Two of these pull a 2U rack unit out on its slides, so 600 are needed a year. Each stands upright on the front panel, which is 88.1 mm high, and is held by three M3 screws from behind at 4.15, 54.9 and 83.95 mm above the panel's bottom edge. The screws reach 6.5 to 7.3 mm past the panel's face. Rack-screw washers come within 5.05 mm of the handle's screw line. A hand may pull straight out with 150 N anywhere along the handle, and bare fingers must get behind it.

The washers limit the width to about 10 mm, so the handle is one flat outline milled from 6061-T6 bar, 10 mm wide, 88.1 mm high and 25.4 mm deep, then tumbled and anodised.

The middle screw needs metal, so a web 6 mm thick at its narrowest splits the opening in two: one 45.3 mm long for two fingers, one 23.6 mm across above it. The openings' corners have an 11.8 mm radius, which a stout cutter can follow.

The bar over the long opening is 6.6 mm thick. Pulled at mid-span it sees 150 x 51.6 / 4 / (10 x 6.6² / 6) = 27 MPa.

Threads are 8.5 mm deep, beyond the longest screw. The end holes come within 0.95 mm of the openings, the tightest spot to drill. Eight grooves at the upper end, 0.4 mm deep but for the lowest at 0.5 mm, give the thumb some grip.

The part in build123d (millimetres):

```python
"""Handle. Its three feet stand on y = 0; x runs up the panel."""

from build123d import *

UP = (0, 0, 1)
REAR = (0, -1, 0)
HEIGHT = 88.1
MID = HEIGHT / 2
HANDLE_OUT = 25.4
HANDLE_WIDTH = 10
HANDLE_BAR = 6.6
FINGER_R = 11.8
HANDLE_R = FINGER_R + HANDLE_BAR
FINGER_Y = HANDLE_OUT - HANDLE_R
HANDLE_WEB = 6
HANDLE_Z = (MID - 39.9, HEIGHT - HANDLE_R - FINGER_R - HANDLE_WEB / 2, MID + 39.9)
HANDLE_THREAD, HANDLE_DRILLED = 8.5, 10.5
RIB_D, RIB_DEPTH, RIB_ANGLE, RIB_COUNT = 2, 0.4, 6.5, 8


def at(x, y, z, way=UP):
    return Plane((x, y, z), x_dir=(0, 1, 0) if way[0] else (1, 0, 0), z_dir=way).location


RIBS = [(Pos(HEIGHT - HANDLE_R, FINGER_Y) * Rot(0, 0, 90 - RIB_ANGLE * (i - 1))
         * Pos(HANDLE_R + RIB_D / 2 - RIB_DEPTH, 0)).position for i in range(RIB_COUNT)]
GRIP = (HANDLE_R, HANDLE_Z[1] - HANDLE_WEB / 2 - FINGER_R)  # centres of the long opening's ends


def handle_outline():
    with BuildSketch() as outline:
        with Locations((MID, FINGER_Y)):
            SlotOverall(HEIGHT, 2 * HANDLE_R)
        Rectangle(HEIGHT, FINGER_Y, align=Align.MIN)
        with Locations((sum(GRIP) / 2, FINGER_Y)):
            SlotCenterToCenter(GRIP[1] - GRIP[0], 2 * FINGER_R, mode=Mode.SUBTRACT)
        with Locations((HEIGHT - HANDLE_R, FINGER_Y)):
            Circle(FINGER_R, mode=Mode.SUBTRACT)
        Rectangle(HEIGHT, HANDLE_OUT, align=Align.MIN, mode=Mode.INTERSECT)
    return outline.sketch


with BuildPart() as handle:
    extrude(handle_outline(), amount=HANDLE_WIDTH / 2, both=True)
    with Locations(RIBS):
        Hole(RIB_D / 2)
    with Locations([at(z, 0, 0, REAR) for z in HANDLE_Z]):
        Hole(1.5, HANDLE_THREAD)
        Hole(1.25, HANDLE_DRILLED)

result = handle.part
```
